In a 20 A breaker pole, this conductor joins the bimetal to the outgoing wire. It also holds the bimetal, and lets its position be set by a screw.

Datum: x from the pole's line end, y from its back.

- Bimetal: up to 14 wide, hangs from its top end at y = 54.5, back face x = 53. It is welded here. Near its free end, at y = 13.5, it pushes a trip rod, which must lie 0.8 behind it when cold.
- Case step at x = 54.1, above y = 52: the top may rock on it.
- Case partition at x = 63, with a pad that reaches out to x = 62 at y = 22.2 to 29.2, and a slot through to the lug, 7.2 wide, y = 18.9 to 20.6. M3 screws can reach through it at y = 25.7 (to clamp) and y = 39.5 (to adjust), heads outside.
- An arc runner with an M3 thread at y = 25.7 stands at x = 60 to 61, up to y = 29.7, and must be clamped and connected.
- Wire lug: x = 67 to 77, with a slot 7.6 wide, y = 19 to 20.2.
- Pulls on the wire must not move the bimetal.
- Adjustment must work both ways and stay put.
- Pole inside: 20.8 wide. Heat loss under 0.5 W at 20 A. 48,000 a year.

The piece has to conduct and also act as a spring, so copper is too soft. I stamp it from hard phosphor bronze 1 mm thick, with inside bend radii of 2 mm to spare the hard strip.

From the bimetal's weld a short head steps back to a riser at x = 61 to 62, which runs down to a foot in the lug. A 3.4 mm hole at y = 25.7 lets the clamp screw pull terminal and runner against the case. The clamp lies between foot and head, so a pull on the wire stops there.

The riser is threaded M3 at y = 39.5. Turning that screw bows the riser and tilts the head on the case's step, which moves the bimetal's free end. The strip springs back when the screw is eased. But a head that is made straight has nothing to spring back to, and the screw could move the bimetal only one way. So I close the bend below the head by 1.5° more, which leaves the bimetal's free end 1.0 mm too far from the trip rod for the screw to draw in. The head's top then just meets the case's step, and the screw straightens it there.

The riser is 12 mm wide. The foot is 7 mm to enter the lug's slot, which gives 2.9 A/mm² at 20 A. The whole loses 0.2 to 0.3 W.

The part in FreeCAD (millimetres):

```python
"""Load terminal. Its head carries the bimetal and rocks on the case. Its riser is clamped to the case above the foot, so that no load of the wire reaches the head.

It is drawn free, before it is set: its head leans 1.5 degrees, to leave the bimetal 1.0 too far from the trip rod. The calibration screw bows the riser with some 180 N, and so draws the bimetal
into its place; the hard strip takes it back if the screw is eased. A quarter turn either way is 0.7 at the rod. At 20 A it loses 0.2 W."""

import FreeCAD as App
import Part
from FreeCAD import Vector
from math import atan2, cos, degrees, radians, sin, tan

CLEAR = {3: 3.4, 4: 4.5, 5: 5.5, 6: 6.6, 8: 9}  # clearance holes, ISO 273
M3 = 3


def polar(start, length, angle):
    return start[0] + length * cos(radians(angle)), start[1] + length * sin(radians(angle))


def heading(a, b):
    return degrees(atan2(b[1] - a[1], b[0] - a[0]))


POLE_L = 80
BIMETAL_X, BIMETAL_T, BIMETAL_ENDS = 52, 1, (10.5, 54.5)
BIMETAL_BACK = BIMETAL_X + BIMETAL_T
LOAD_Y, LOAD_W, LOAD_T, RISER_X, RISER_W, JOGGLE_Y, JOGGLE_DROP = 19, 7, 1, 61, 12, 50.5, 4.6
LOAD_SET = 1.5  # degrees by which the free head leans the bimetal away from the trip rod
ANCHOR_Y = 25.7
TRIMMER_Y = 39.5
LUG_X = 72
LUG_L = 10


def outline(*corners):
    """A polygon; a corner (x, y, r) is rounded."""
    points = [Vector(c[0], c[1], 0) for c in corners]
    bends = []
    for corner, last, point, following in zip(corners, points[-1:] + points, points, points[1:] + points[:1]):
        if len(corner) == 2:
            bends.append((point,))
            continue
        r = corner[2]
        back, ahead = (last - point).normalize(), (following - point).normalize()
        half = back.getAngle(ahead) / 2
        middle = point + (back + ahead).normalize() * (r / sin(half) - r)
        bends.append((point + back * (r / tan(half)), middle, point + ahead * (r / tan(half))))
    edges = []
    for bend, following in zip(bends, bends[1:] + bends[:1]):
        if len(bend) == 3:
            edges.append(Part.Arc(*bend).toShape())
        edges.append(Part.LineSegment(bend[-1], following[0]).toShape())
    return Part.Face(Part.Wire(edges))


def strip(t, *line, radius=1):
    """The section of sheet that is bent along a middle line, with an inside radius of so many thicknesses."""
    ways = [heading(a, b) for a, b in zip(line, line[1:])]
    left, right = [], []
    for point, before, after in zip(line, ways[:1] + ways, ways + ways[-1:]):
        bend = (after - before + 180) % 360 - 180
        for edge, side in ((left, 1), (right, -1)):
            corner = polar(point, t / 2 / cos(radians(bend / 2)), before + bend / 2 + 90 * side)
            edge.append((*corner, t * (radius if bend * side > 0 else radius + 1)) if bend else corner)
    return outline(*right, *left[::-1])


LUG_FRONT = LUG_X + LUG_L / 2 + 0.2

head, riser, foot = BIMETAL_BACK + LOAD_T / 2, RISER_X + LOAD_T / 2, LOAD_Y + LOAD_T / 2
top = polar((head, JOGGLE_Y), BIMETAL_ENDS[1] - JOGGLE_Y, 90 - LOAD_SET)
line = top, (head, JOGGLE_Y), (riser, JOGGLE_Y - JOGGLE_DROP), (riser, foot), (LUG_FRONT - 0.1, foot)
section = strip(LOAD_T, *line, radius=2)
terminal = section.translated(Vector(0, 0, -RISER_W / 2)).extrude(Vector(0, 0, RISER_W))

holes = [Part.makeCylinder(d / 2, POLE_L, Vector(0, y, 0), Vector(1, 0, 0))
         for d, y in ((M3, TRIMMER_Y), (CLEAR[3], ANCHOR_Y))]
notch = Part.makeBox(POLE_L, LOAD_Y + 4 * LOAD_T, RISER_W - LOAD_W / 2, Vector(0, 0, LOAD_W / 2))
notch = notch.makeFillet(0.8, [e for e in notch.Edges if e.BoundBox.XLength > POLE_L / 2])
notches = [notch, notch.mirror(Vector(0, 0, 0), Vector(0, 0, 1))]

result = terminal.cut(holes + notches)
Part.show(result)
```
